This beam crosses the back of a robot's frame and holds up its mast; ten a year are needed. Distances are from its left end, seen from behind; heights are from its middle.

It fits between two posts 256 mm apart, which offer M5 screws at heights +10 and -10. On top stands the mast, a 40 x 20 mm profile with M5 threads at 31 and 51 mm. A 20 mm square boom leaves the rear face at 186 mm, falling 5° rearward. It has an M5 thread in its end, and its axis crosses the beam's middle plane at height -7.5. Two angles beside it, which keep it from turning, are held to the rear face by M5 screws at 157 and 215 mm, height -10. A reel cradle hangs underneath on M5 screws at 78 and 182 mm, and an eyelet plate sits on the rear face at 113 and 153 mm, height +10. These two get adjusted sideways.

The posts are 20 mm deep; don't stand out beyond them. A knock on the mast can push 20 N fore and aft, 480 mm above the beam's middle.

Cradle and eyelet plate shift sideways, so the beam is slotted profile: 40 x 20 mm in 6063, sawn to 256 mm and anodised.

A knock on the mast twists the beam with 20 x 0.48 = 9.6 N m. A single screw at each end would let it turn. The 40 mm section has two cores 20 mm apart, both tapped M5 at each end. The left end, nearer the mast, takes about 8 N m, or 400 N across each screw.

The mast's screws come from below. A screw through the full 40 mm would be long and would squeeze the hollow section. Instead 9 mm counterbores run 26.5 mm up, so the heads bear on the upper core, and M5 x 25 screws reach 11.5 mm into the mast.

The boom's screw enters from the front, through a hole tilted 5° to follow the boom's axis, with a counterbore 6.5 mm deep.

CAD program (FreeCAD, mm):

```python
"""Beam. z runs from its left end; x points up and y rearward from its middle."""

import math
import FreeCAD as App
import Part
from FreeCAD import Vector

LEFT = Vector(-1, 0, 0)


def polar(radius, angle):
    return Vector(radius * math.cos(math.radians(angle)), radius * math.sin(math.radians(angle)), 0)


CLEAR = {3: 3.4, 4: 4.5, 5: 5.5, 6: 6.6, 8: 9}  # ISO 273 medium
CELL, SLOT, LIP, SLOT_ROOM, SLOT_DEEP, WEB, CORE_D, CORNER_R, END_TAP = 20, 6.2, 1.6, 11, 6.1, 1.5, 4.2, 1, 18
RAIL_X = 138
POST_YS = (-10, 440)  # the rear and front posts
SEAT_D, SEAT_DEEP = 9, 6.5  # counterbores, so that each screw head bears on the core next to its joint
INNER_W = 2 * RAIL_X - CELL
BEAM_Y, BEAM_Z = POST_YS[0], 414
BEAM_FACE = BEAM_Y - CELL / 2
MAST_X = -87
BOOM_X, BOOM_DROOP = 58, 5
ANGLE_HOLE = 19
BOOM_Z = BEAM_Z - CELL / 2 + ANGLE_HOLE * math.tan(math.radians(BOOM_DROOP))


def boom_z(y):
    return BOOM_Z - (BEAM_FACE - y) * math.tan(math.radians(BOOM_DROOP))


def bore(shape, d, z0, z1, spots):
    for spot in spots:
        shape = shape.cut(Part.makeCylinder(d / 2, z1 - z0, spot + Vector(0, 0, z0)))
    return shape


def drill(shape, d, depth, start, way):
    """A hole that starts at the given place and runs against the given way."""
    return shape.cut(Part.makeCylinder(d / 2, depth, start, way * -1))


def both(size):
    return -size / 2, size / 2


def cores(cells):
    return [Vector((k - (cells - 1) / 2) * CELL, 0, 0) for k in range(cells)]


def profile_corners(cells):
    """Corners of the slotted section, anticlockwise, and of the hollow between two cells."""
    reach = CELL / 2 - WEB / math.sqrt(2)  # the diagonal webs bound each slot
    half = [(SLOT / 2, 0), (SLOT / 2, LIP), (SLOT_ROOM / 2, LIP), (SLOT_ROOM / 2, reach - SLOT_ROOM / 2), (reach - SLOT_DEEP, SLOT_DEEP)]
    slot = [Vector(-u, d - CELL / 2, 0) for u, d in half] + [Vector(u, d - CELL / 2, 0) for u, d in half[::-1]]
    row, rim = cores(cells), []
    for turn, middles in ((0, row), (90, row[-1:]), (180, row[::-1]), (270, row[:1])):
        rotation = App.Rotation(Vector(0, 0, 1), turn)
        rim += [middle + rotation.multVec(p) for middle in middles for p in slot]
        rim.append(middles[-1] + rotation.multVec(Vector(CELL / 2, -CELL / 2, 0)))
    neck, high, web = CELL / 2 - SLOT_ROOM / 2 - LIP, CELL / 2 - LIP, reach
    quarter = [(SLOT_DEEP, web - SLOT_DEEP), (neck, web - neck), (neck, high)]
    upper = quarter + [(-x, y) for x, y in quarter[::-1]]
    return rim, [Vector(x, y, 0) for x, y in upper + [(-x, -y) for x, y in upper]]


def prism(points, long):
    return Part.Face(Part.makePolygon(points + points[:1])).extrude(Vector(0, 0, long))


def cross_hole(way, z, x=0, half=CELL / 2):
    """Mouth, outward way, and length through the profile."""
    return Vector(x, 0, z) + way * half, way, 2 * half


def seat_depth(through):
    return through - CELL + SEAT_DEEP


BOOM_HOLE = cross_hole(polar(1, BOOM_DROOP - 90), INNER_W / 2 + BOOM_X, x=boom_z(BEAM_Y) - BEAM_Z)
CROSS_HOLES = [cross_hole(LEFT, INNER_W / 2 + MAST_X + x, half=CELL) for x in both(CELL)] + [BOOM_HOLE]


def profile(cells, long, cross_holes):
    rim, hollow = profile_corners(cells)
    bar = prism(rim, long)
    corners = [
        e for e in bar.Edges
        if e.BoundBox.ZLength > long / 2
        and abs(e.CenterOfMass.x) + abs(e.CenterOfMass.y) > (cells + 1) * CELL / 2 - 1
    ]
    bar = bar.makeFillet(CORNER_R, corners)
    bar = bar.cut(prism(hollow, long))
    bar = bore(bar, CORE_D, -1, long + 1, cores(cells))
    for z0, z1 in [(-1, END_TAP), (long - END_TAP, long + 1)]:
        bar = bore(bar, 5, z0, z1, cores(cells))
    for mouth, way, through in cross_holes:
        bar = drill(bar, CLEAR[5], through + 2, mouth + way, way)
        bar = drill(bar, SEAT_D, seat_depth(through) + 1, mouth + way, way)
    return bar.removeSplitter()


result = profile(2, INNER_W, CROSS_HOLES)
Part.show(result)
```
